- Fills an air opening in the left bevel of a drone's top cover. Warm air from the motor electronics leaves here, and fingers and twigs must stay out.
- Opening seen from above, as distance aft of the datum and distance left of the centreline, in mm: (31.5, 18.6), (51.0, 16.7), (49.5, 19.6), (34.0, 22.0), with corners of about 1 mm.
- The bevel runs straight from an upper edge to a lower one. As distance aft, left and up from the datum, in mm and before the edges are rounded, the upper edge passes (30, 17.3, 58.7), (48, 15.7, 54.5) and (66, 12.4, 50.3), and the lower one (30, 24.7, 48.9), (48, 23.2, 46.4) and (66, 19.4, 44.0). The cover's rim below it falls from 48.5 up at 30 aft to 45.5 up at 51.5 aft.
- Round the opening the cover has a hollow with a flat floor. At the middles of its ends and of its lower edge it is 0.45 deep, and the cover is 1.0 thick under it. Since the bevel is twisted, the hollow is about 0.75 deep at the middle of the upper edge, and the cover about 0.7 thick there.
- The grille goes in from inside the cover and must not stand above the hollow.
- No load but handling. Outdoor, -10 to 40 °C.
- 150,000 a year.

Since it goes in from inside, the grille is a plug with a flange behind it. The plug has 0.05 mm of play a side in the opening. Its face follows the bevel 0.9 mm under the skin, which is 0.45 mm below the floor of the hollow where that is 0.45 mm deep, and about 0.15 mm below it at the middle of the upper edge. At 0.6 mm under the skin the face would stand about 0.15 mm above the floor there, since the floor is flat and the bevel is twisted. Seen from above, the flange reaches 1.5 mm under the cover's upper edge and 0.1 to 0.2 mm under the ends; at the lower edge there is none. It leaves 0.04 mm for adhesive, and with the opening's upright walls it keeps the grille from being pulled out.

Five upright slots of 1.2 x 1.7 mm follow the opening at a pitch of 2.6 mm. They are too small for a finger and give about 10 mm² of open area. Plug and flange together are about 1.55 mm thick, so the bars between the slots are stout for their size. It is moulded in PC-ABS, and the slots run straight up so that they need no slide.

The model, in build123d:

```python
"""Left tail grille. From the datum x runs aft and z up, and the left side is toward -y; the grille is drawn on the right and mirrored."""

import math
from functools import cache
from build123d import *

LEFT, RIGHT = -1, 1
WALL = 1.0
BOND = 0.04  # adhesive line
DRAFT = 1.0
FUSELAGE = [
    (-26.4, 68.4, 19.5, 67.2, 27.2, 55.0, 23.4, 8.5, 17.5, 4.0),
    (-6.0, 67.2, 19.3, 65.6, 26.8, 53.2, 22.8, 10.0, 15.5, 5.5),
    (12.0, 64.3, 18.5, 62.6, 25.9, 51.2, 22.0, 10.6, 14.5, 6.4),
    (30.0, 60.3, 17.3, 58.7, 24.7, 48.9, 20.9, 10.8, 14.0, 6.8),
    (48.0, 55.9, 15.7, 54.5, 23.2, 46.4, 19.6, 11.0, 13.5, 7.1),
    (66.0, 51.2, 12.4, 50.3, 19.4, 44.0, 17.2, 11.4, 12.0, 7.6),
]
CORNERS = (4, 3, 4, 4)  # blends at top edge, crease, chine and belly edge
END_BLEND = 2.2
TOP_SEAM = [(-80, 48.6), (-39, 48.6), (-28, 54.6), (-6, 52.8), (12, 50.8), (30, 48.5), (51.5, 45.5), (53.5, 44.4), (61.5, 48.4), (80, 48.4)]
OUTLET = [(31.5, 18.6), (51.0, 16.7), (49.5, 19.6), (34.0, 22.0)]  # tail slots, as (x, y)
OUTLET_DISH = (1.8, 0.45)  # width and depth of the hollow round a tail slot
NOSE_AT, NOSE_LEAN = (-45, 0, 41), 6


def slope(degrees):
    return math.tan(math.radians(degrees))


def outline(points, radius=0, inset=0.0, at=Plane.XY):
    """A closed polygon with rounded corners, moved in by inset."""
    corners = [Vector(p) for p in points]
    radii = radius if isinstance(radius, (tuple, list)) else [radius] * len(corners)
    turn = math.copysign(1, sum(a.cross(b).Z for a, b in zip(corners, corners[1:] + corners[:1])))
    arcs = []
    for before, corner, after, r in zip(corners[-1:] + corners, corners, corners[1:] + corners[:1], radii):
        a, b = (corner - before).normalized(), (after - corner).normalized()
        bend = math.atan2(a.cross(b).Z, a.dot(b))
        inward = (Vector(-a.Y, a.X) + Vector(-b.Y, b.X)).normalized() * turn
        corner, way = corner + inward * inset / math.cos(bend / 2), math.copysign(1, bend * turn)
        r = r and max(r - inset * way, 0.2)
        run = r * abs(math.tan(bend / 2))
        arcs.append([at.from_local_coords(p) for p in (corner - a * run, corner + inward * way * r * (1 / math.cos(bend / 2) - 1), corner + b * run)])
    edges = []
    for arc, following in zip(arcs, arcs[1:] + arcs[:1]):
        if (arc[0] - arc[2]).length > 1e-6:
            edges.append(Edge.make_three_point_arc(*arc))
        edges.append(Edge.make_line(arc[2], following[0]))
    return Wire(edges)


def across(axis, value):
    """The plane square to an axis, with (y, z), (x, z) or (x, y) as its coordinates."""
    return {"x": Plane.YZ.offset(value), "y": Plane.XZ.offset(-value), "z": Plane.XY.offset(value)}[axis]


def prism(points, axis, start, end, radius=0, inset=0.0, draft=0.0):
    """An outline run along an axis; with draft it narrows toward its end."""
    first = outline(points, radius, inset, across(axis, start))
    if not draft:
        return Solid.extrude(Face(first), across(axis, end).origin - across(axis, start).origin)
    return Solid.make_loft([first, outline(points, radius, inset + abs(end - start) * slope(draft), across(axis, end))], ruled=True)


def oblong(a0, a1, b0, b1):
    return [(a0, b0), (a1, b0), (a1, b1), (a0, b1)]


def centred(length, width, a=0.0, b=0.0):
    return oblong(a - length / 2, a + length / 2, b - width / 2, b + width / 2)


def handed(shape, side):
    return shape if side == RIGHT else shape.mirror(Plane.XZ)


def above(line, lift=0.0, reach=60, radii=()):
    """All that lies over a seam."""
    return prism([*((x, z + lift) for x, z in line), (line[-1][0], 120), (line[0][0], 120)], "y", -reach, reach, radii and (*radii, 0, 0) or 0)


def placed(place, shape):
    return shape.moved(place)


def fuselage_section(row, inset, plane):
    _, crown, *rest = row
    half = list(zip(rest[::2], rest[1::2]))
    edge_y, edge_z = half[0]
    points = [(0, 2 * crown - edge_z - 0.2 * (crown - edge_z)), *half, *((-y, z) for y, z in reversed(half))]
    crown_r = 0.7 * edge_y**2 / (points[0][1] - edge_z)
    return outline(points, (crown_r, *CORNERS, *CORNERS[::-1]), inset, plane)


@cache
def fuselage(inset=0.0):
    lean = slope(NOSE_LEAN)
    front = Plane((FUSELAGE[0][0] - lean * NOSE_AT[2] + inset, 0, 0), x_dir=(0, 1, 0), z_dir=(1, 0, -lean))
    planes = [front, *(across("x", row[0]) for row in FUSELAGE[1:-1]), Plane((FUSELAGE[-1][0] - inset - 0.6, 0, 0), x_dir=(0, 1, 0), z_dir=(1, 0, -slope(DRAFT)))]
    body = Solid.make_loft([fuselage_section(row, inset, plane) for row, plane in zip(FUSELAGE, planes)])
    ends = body.faces().sort_by(Axis.X)
    return body.fillet(max(END_BLEND - inset, 0.2), [*ends[0].edges(), *ends[-1].edges()])


def outlet(grow=0.0):
    return prism(OUTLET, "z", 46, 70, (1.2, 0.8, 1.2, 1.2), -grow)


DISH_WALL = WALL + OUTLET_DISH[1]


def outlet_slots():
    return [prism(centred(1.2, 1.7, x, 20.3 - 0.125 * (x - 33)), "z", 44, 70, 0.4) for x in (35.5, 38.1, 40.7, 43.3, 45.9)]


side = LEFT

with BuildPart() as grille:
    # The hollow is 0.3 deeper at the middle of its upper edge, and the face stays below it there too
    add(outlet(-0.05) & fuselage(OUTLET_DISH[1] + 0.45) - fuselage(DISH_WALL + 0.45))
    add(placed(Pos(0, -0.9), outlet(0.6)) & above(TOP_SEAM, 1.4) & fuselage(DISH_WALL + BOND) - fuselage(DISH_WALL + WALL))
    add(outlet_slots(), mode=Mode.SUBTRACT)

result = handed(grille.part, side)
```
